The sole is the left foot's contact with the table in a dancing toy, and it closes the foot's housing from below (x outward from the ankle axis, which runs front to back at z = 13; y backward from the leg's upright hip axis; z from the table). The housing's rim at z = 3 spans x = -12.7 to 29.8 and y = -26 to 29.4 with 8 mm corners, has 2.15 mm pegs down to z = 1.5 at x = -6 and 23.1, y = -20.4 and 23.8, and has slots 9.25 mm wide, open downward, in its walls at y = -13.3 to -11.9 and 18.3 to 19.7, round a 9 mm journal in front and a 7 mm groove, y = 18 to 19.7, in the rear one. The front slot runs on to y = -14.55 through the housing's flange, z = 3.7 to 5.1, to let the servo's spline pass. Inside, the servo's retainer, z = 3.6 to 7, carries posts with tops at z = 12 at y = -6.7 and 7.7, their inner faces 13.95 mm either side of x = 5.25, and has a window beside each, 3.5 mm wide and reaching 2.5 mm inward from that face; the sole must stay on under a 50 N pull, show no fasteners, and keep the rear journal from sliding out, at 50,000 a year.

No fastener may show, so the sole snaps on: four hooks rise inside and catch over the posts. ABS suits their bending. Each is 1.5 mm thick and moves 0.6 mm over about 8.5 mm, a strain of 3 × 1.5 × 0.6 / (2 × 8.5²) = 1.9%. The 50 N pull puts 12.5 N on each hook if they share it. Square barbs don't slip off, so the sole isn't made to reopen.

Two tongues fill the housing's slots. The front one closes the lower side of its bearing. The rear one is 1.4 mm thick at its root and, with its draft, 1.2 mm in the 1.7 mm groove, and holds the journal like a circlip; small wings beside it bear on the housing's wall.

The tray is 3 mm high with a 1.4 mm floor, stiffened by ribs 1 mm wide. Four sockets take the pegs. The floor is closed under the barbs, so lifters in the two-plate mould must free their undersides.

The model, in build123d:

```python
"""Left sole."""

from functools import cache
from build123d import *

DRAFT = 0.6  # degrees, on hooks, tongues and wings; ribs, sockets and the tray's inside are straight
PLAY = 0.1  # a side, between mouldings that locate each other
FIT = 0.15  # a side, where that is across the whole body
RUN = 0.25  # on the diameter of a moulded bearing or a locating peg
RIB = 1.2
INNER_EDGE = 0.5
ANKLE_Z = 13
SPLINE_H = 3.2
ANKLE_SERVO_Y = -11.1
PIVOT_D = 9
GROOVE_D = 7
PLATE_IN, PLATE_OUT, PLATE_FRONT, PLATE_BACK, PLATE_R = -12.7, 29.8, -26, 29.4, 8
SOLE_T, SOLE_FLOOR, FLANGE_TOP, FOOT_WALL, FOOT_DRAFT = 3, 1.4, 5.1, 1.4, 1.5
BOX_FRONT = -13.3
BOX_BACK = 19.7
BOX_EDGE = 0.8
SOLE_PEG_D, SOLE_PEG_Z = 2.4, 1.5
SOLE_PEGS = [(x, y) for x in (-6, 23.1) for y in (-20.4, 23.8)]
RETAINER_X = (-8.5, 19)
RETAINER_MID = sum(RETAINER_X) / 2
HOOK_OUT, HOOK_YS, HOOK_Z, HOOK_W, HOOK_T, HOOK_BARB = 13.8, (-6.7, 7.7), 12, 3.2, 1.5, 0.75  # out from the retainer's middle


def facing(side, y, x=0, z=0):
    """An upright plane that looks forward (-1) or backward (1)."""
    return Plane((x, y, z), x_dir=(-side, 0, 0), z_dir=(0, side, 0))


def patch(x0, x1, y0, y1, radius=0):
    with BuildSketch() as sketch:
        with Locations(((x0 + x1) / 2, (y0 + y1) / 2)):
            Rectangle(abs(x1 - x0), abs(y1 - y0))
        if radius:
            fillet(sketch.vertices(), radius)
    return sketch.sketch


def plate_outline(inset=0, wider=0):
    return patch(PLATE_IN + inset - wider, PLATE_OUT - inset, PLATE_FRONT + inset, PLATE_BACK - inset, PLATE_R - inset)


SPLINE_WAY = ANKLE_SERVO_Y - SPLINE_H - RUN  # the front slot runs on into the flange, to let the spline pass


def sole_hooks():
    """A pair of the four that snap through the retainer and over its posts. Their square barbs don't cam out, and each can bear about 30 N"""
    back, crest, catch, tip = HOOK_OUT - HOOK_T, HOOK_OUT + HOOK_BARB, HOOK_Z + PLAY / 2, HOOK_Z + 2.4
    with BuildPart() as hooks:
        with BuildSketch(Plane.XZ):
            Polygon((back - 0.1, SOLE_FLOOR), (crest, SOLE_FLOOR), (crest, SOLE_T), (HOOK_OUT, SOLE_T + 0.5), (HOOK_OUT, catch), (crest, catch),
                    (crest, catch + 0.6), (HOOK_OUT - 0.3, tip), (back + 0.04, tip), align=None)
            mirror(about=Plane.YZ)
        extrude(amount=HOOK_W, both=True)
        with BuildSketch(Plane.XY.offset(SOLE_FLOOR)):
            Rectangle(2 * crest + 1, HOOK_W)
        extrude(amount=tip, taper=DRAFT, mode=Mode.INTERSECT)
    return hooks.part


def sole_tongues():
    """They close the pivot slots. The rear one runs in the rear journal's groove, and its wings bear on the inside of the housing's wall."""
    half, floor = (PIVOT_D + RUN) / 2, Plane.XY.offset(SOLE_FLOOR)
    front, back = BOX_FRONT + FIT, BOX_BACK - FIT - FOOT_WALL
    with BuildPart() as tongues:
        for y, diameter, below in ((front, PIVOT_D, 2.6), (back, GROOVE_D, 0.5)):
            extrude(floor * patch(-half, half, y, y + FOOT_WALL), ANKLE_Z - below - SOLE_FLOOR, taper=DRAFT)
            with BuildSketch(facing(1, y, 0, ANKLE_Z)):
                Circle((diameter + RUN) / 2)
            extrude(amount=FOOT_WALL, mode=Mode.SUBTRACT)
        extrude(floor * patch(PLAY - half, half - PLAY, SPLINE_WAY + PLAY, front + 0.5), FLANGE_TOP - SOLE_FLOOR)
        with BuildSketch(floor):
            add([patch(s * (half - 1.6), s * (half + 2), back - RIB, back - PLAY / 2) for s in (1, -1)])
        extrude(amount=ANKLE_Z - half - SOLE_FLOOR, taper=DRAFT)
        with BuildSketch(floor):
            add([patch(s * (half - 1.5), s * (half - PLAY), back - 0.5, back + 0.5) for s in (1, -1)])
        extrude(amount=ANKLE_Z - half - SOLE_FLOOR)
    return tongues.part


@cache
def make_left_sole():
    boss_top = FLANGE_TOP - FOOT_WALL - PLAY
    with BuildPart() as sole:
        extrude(Plane.XY.offset(SOLE_T) * plate_outline(), SOLE_T, dir=(0, 0, -1), taper=FOOT_DRAFT)
        fillet(sole.edges().group_by(Axis.Z)[0], BOX_EDGE)
        extrude(Plane.XY.offset(SOLE_T) * plate_outline(FOOT_WALL + 0.1), SOLE_T - SOLE_FLOOR, dir=(0, 0, -1), mode=Mode.SUBTRACT)
        fillet(sole.edges().filter_by_position(Axis.Z, SOLE_FLOOR - 0.01, SOLE_FLOOR + 0.01), INNER_EDGE)
        floor = Plane.XY.offset(SOLE_FLOOR)
        with BuildSketch(floor):  # ribs and peg sockets
            add(patch(-0.5, 0.5, PLATE_FRONT + 1, PLATE_BACK - 1))
            for y in (-17, *HOOK_YS):
                add(patch(PLATE_IN + 1, PLATE_OUT - 1, y - 0.5, y + 0.5))
        extrude(amount=SOLE_T - SOLE_FLOOR - 0.2)
        with BuildSketch(floor):
            with Locations(*SOLE_PEGS):
                Circle(SOLE_PEG_D / 2 + 1.1)
        extrude(amount=boss_top - SOLE_FLOOR)
        with Locations(*[(x, y, boss_top) for x, y in SOLE_PEGS]):
            CounterSinkHole(SOLE_PEG_D / 2, SOLE_PEG_D / 2 + 0.2, boss_top - SOLE_PEG_Z + 0.3)
        add(sole_tongues())
        with Locations(*[(RETAINER_MID, y, 0) for y in HOOK_YS]):
            add(sole_hooks())
    return sole.part


result = make_left_sole()
```
